This piece bolts a 1 kW servo motor to the customer's machine and carries the front bearing. Stations run back from the mounting face.

- Machine: bore for an 80 h7 pilot, 5 mm deep; four M6 on a 100 mm circle at 45°, with their heads on the motor's side; 90 mm square.
- Frame: seats at 10 mm, with an 82 mm bore, 6 mm deep, to be sealed by a 1.5 mm O-ring.
- Four M4 socket screws with lock washers come from the front, 47.3 mm from the axis, at -30° from the top and every 90°. Their heads must stay below the mounting face.
- Bearing: 47 mm outside, from -1 to 13 mm.
- Seal carrier: 65 mm across, from -5 to 2 mm; it holds the bearing's first 3 mm.
- Retainer: 66 mm across, behind the bearing; four M3 on a 58 mm circle at 45° join it to the carrier.

The bearing brings 417 N radially. We need 12,000 a year.

Pilot, bearing seat and rear spigot must share one axis, while the rest is ribs and recesses. A die casting in A380, turned on both sides and drilled, suits that, and 12,000 a year carries the die.

The plate is 10 mm thick. Behind the M6 holes it drops to 7.5 mm, which makes room for the screw heads. Notches 6.5 mm deep take the M4 heads. With the 0.9 mm lock washer and a 4 mm head, they end 1.6 mm below the mounting face.

The bearing's bore runs from 2 to 12.85 mm. Over about 10 mm of full bore, 417 N is only 0.9 MPa. The bore stops 0.15 mm short of the bearing's rear face, so the retainer meets the bearing before the flange.

Between the hub and the spigot, eight ribs, 2.5 mm thick at their edge, replace solid metal. The web behind the seal carrier is 2.5 mm thick too. The O-ring's groove is turned in the spigot.

CAD program (CadQuery, mm):

```python
"""Front flange. z runs back from the mounting face and x points up; angles run clockwise from the top, seen from the front."""

from math import cos, radians, sin
import cadquery as cq

STOCK = 0.5  # on cast faces that are machined
DRAFT, CORE_DRAFT, DISH_DRAFT = 1, 3, 10  # of outer walls, cores and shallow recesses
POCKET_FILLET, CORNER_ROUND = 0.8, 3
FIT = 0.04  # off the diameter of a spigot
LEAD = 0.4
GLAND = (1.5, 2, 1.15)
BOSS_FOR_M3 = 6.5
CLEAR = {2.5: 2.9, 3: 3.4, 4: 4.5, 6: 6.6}
SQUARE, CORNER_D = 90, 118
PILOT_D, PILOT_H = 80, 5
MOUNT_R = 50
EAR_T, FLANGE_T = 7.5, 10
RELIEF_R, RELIEF_W = 50.5, 13  # room for the M6 heads behind the ears
TIE_R, TIE_ANGLE = 47.3, -30
NOTCH_W, NOTCH_DEEP = 9.4, 6.5  # for the tie bolts' heads
FRONT_SPIGOT_D, FRONT_SPIGOT_L, FRONT_SPIGOT_BORE = 82, 5, 76
FRONT_GROOVE_AT = 11.3
FLANGE_WEB, FLANGE_RIB, FLANGE_HUB_D, FLANGE_POCKET_CORNER = 2.5, 2.5, 54, 1.4
FLANGE_CORES = (((41.3, 16), 3.8, 6.5), ((38.8, 23.8), 5.5, 6.5), ((41.3, -15), 3.8, 6.5))  # place, diameter and depth in the back
FRONT_BEARING, FRONT_BEARING_AT = (20, 47, 14, 28.6), -1  # 6204: bore, outside, width, inner ring
CARRIER_D = 65
CARRIER_T = 7
CARRIER_SCREW_R = 29
RETAINER_GAP = 0.15
RECESS_AT = CARRIER_T - PILOT_H
RETAINER_AT = FRONT_BEARING_AT + FRONT_BEARING[2]


def polar(r, angle):
    return r * cos(radians(angle)), r * sin(radians(angle))


def circle_of(r, count, first=0):
    return [polar(r, first + k * 360 / count) for k in range(count)]


MOUNT_HOLES = circle_of(MOUNT_R, 4, 45)
TIE_HOLES = circle_of(TIE_R, 4, TIE_ANGLE)
CARRIER_HOLES = circle_of(CARRIER_SCREW_R, 4, 45)


def spigot(d, tip, root, rim):
    """From the tip's chamfer along the spigot and out over its shoulder."""
    r, way = (d - FIT) / 2, 1 if root > tip else -1
    return [(r - LEAD, tip), (r, tip + way * LEAD), (r, root), (rim, root)]


def seat(d, mouth, floor, inner, lead=LEAD):
    """From the mouth's chamfer along the bore and in over its floor."""
    return [(d / 2 + lead, mouth), (d / 2, mouth + (lead if floor > mouth else -lead)), (d / 2, floor), (inner, floor)]


FLANGE_PILOT = spigot(PILOT_D + FIT / 2, -PILOT_H, 0, CORNER_D / 2 + 1)
FLANGE_RECESS = seat(CARRIER_D, -PILOT_H, RECESS_AT, FRONT_BEARING[1] / 2 + LEAD)
FLANGE_SPIGOT = spigot(FRONT_SPIGOT_D, FLANGE_T + FRONT_SPIGOT_L, FLANGE_T, CORNER_D / 2 + 1)
FLANGE_HUB = seat(FRONT_SPIGOT_BORE, FLANGE_T + FRONT_SPIGOT_L, RETAINER_AT - RETAINER_GAP, FRONT_BEARING[1] / 2 + LEAD)
FLANGE_BORE = [(FRONT_BEARING[1] / 2, RETAINER_AT - RETAINER_GAP - LEAD), (FRONT_BEARING[1] / 2, RECESS_AT + LEAD)]


def turned(points):
    return cq.Workplane("XZ").polyline(points).close().revolve(360, (0, 0, 0), (0, 1, 0))


def groove(d, z, sizes=GLAND):
    """An O-ring's groove around the diameter d."""
    _, width, deep = sizes
    root, rim = d / 2 - deep, d / 2 + 1
    return turned([(root, z), (rim, z), (rim, z + width), (root, z + width)])


def at(z):
    return cq.Workplane("XY", origin=(0, 0, z))


def cored_pocket(radii, angles, rib, z, depth, corner, taper, boss):
    """A drafted pocket between two radii and two ribs, from its mouth at z; it leaves room for a boss."""
    (boss_x, boss_y), boss_d = boss
    first, last = angles
    mouth = (
        cq.Sketch()
        .polygon([(0, 0), polar(2 * radii[1], first), polar(2 * radii[1], last), (0, 0)])
        .circle(radii[1], mode="i")
        .circle(radii[0], mode="s")
        .rect(4 * radii[1], rib, angle=first, mode="s")
        .rect(4 * radii[1], rib, angle=last, mode="s")
        .push([(boss_x, boss_y)])
        .circle(boss_d / 2, mode="s")
        .reset()
        .vertices()
        .fillet(corner)
        .reset()
    )
    return at(z).placeSketch(mouth).extrude(depth, taper=taper).faces("<Z").edges().fillet(POCKET_FILLET)


back, hub, top = FLANGE_T + STOCK, RETAINER_AT - RETAINER_GAP + STOCK, FLANGE_T + FRONT_SPIGOT_L + STOCK
inside = FRONT_SPIGOT_BORE / 2 - STOCK

# drafted plate with the stock for pilot and spigot, then turned
octagon = cq.Sketch().rect(SQUARE, SQUARE).circle(CORNER_D / 2, mode="i").vertices().fillet(CORNER_ROUND).reset()
plate = at(NOTCH_DEEP).placeSketch(octagon)
flange = (
    plate.extrude(-NOTCH_DEEP - STOCK, taper=1.5 * DRAFT)
    .union(plate.extrude(back - NOTCH_DEEP, taper=1.5 * DRAFT))
    .union(at(-PILOT_H - STOCK).circle(FRONT_SPIGOT_D / 2 + STOCK).extrude(top + PILOT_H + STOCK))
    .intersect(turned([*FLANGE_PILOT, *FLANGE_SPIGOT[::-1], *FLANGE_HUB, *FLANGE_BORE, *FLANGE_RECESS[::-1]]))
    .cut(groove(FRONT_SPIGOT_D, FRONT_GROOVE_AT))
)

# pockets between eight ribs, and cores in the thick rim
pocket = cored_pocket((FLANGE_HUB_D / 2, inside), (45, 90), FLANGE_RIB, hub, RECESS_AT + FLANGE_WEB - hub,
                      FLANGE_POCKET_CORNER, 2 * DRAFT, (CARRIER_HOLES[0], BOSS_FOR_M3))
cores = [at(back).center(*point).circle(d / 2).extrude(-depth, taper=CORE_DRAFT) for point, d, depth in FLANGE_CORES]

# notches for the tie bolts, reliefs behind the ears
tie_x, tie_y = TIE_HOLES[0]
notch = (
    at(NOTCH_DEEP)
    .center(tie_x + NOTCH_W, tie_y)
    .slot2D(3 * NOTCH_W, NOTCH_W)
    .extrude(-NOTCH_DEEP - STOCK, taper=-CORE_DRAFT)
)
relief = (
    at(EAR_T)
    .center(*polar(RELIEF_R + RELIEF_W, 45))
    .slot2D(3 * RELIEF_W, RELIEF_W, 45)
    .extrude(back - EAR_T, taper=-DISH_DRAFT)
)

for tool in (pocket, pocket.mirror("XZ"), *cores, notch, relief):
    for k in range(4):
        flange = flange.cut(tool.rotate((0, 0, 0), (0, 0, 1), 90 * k))

for holes, screw in ((MOUNT_HOLES, 6), (TIE_HOLES, 4), (CARRIER_HOLES, 3)):
    flange = flange.copyWorkplane(at(top)).pushPoints(holes).hole(CLEAR[screw])

result = flange
```
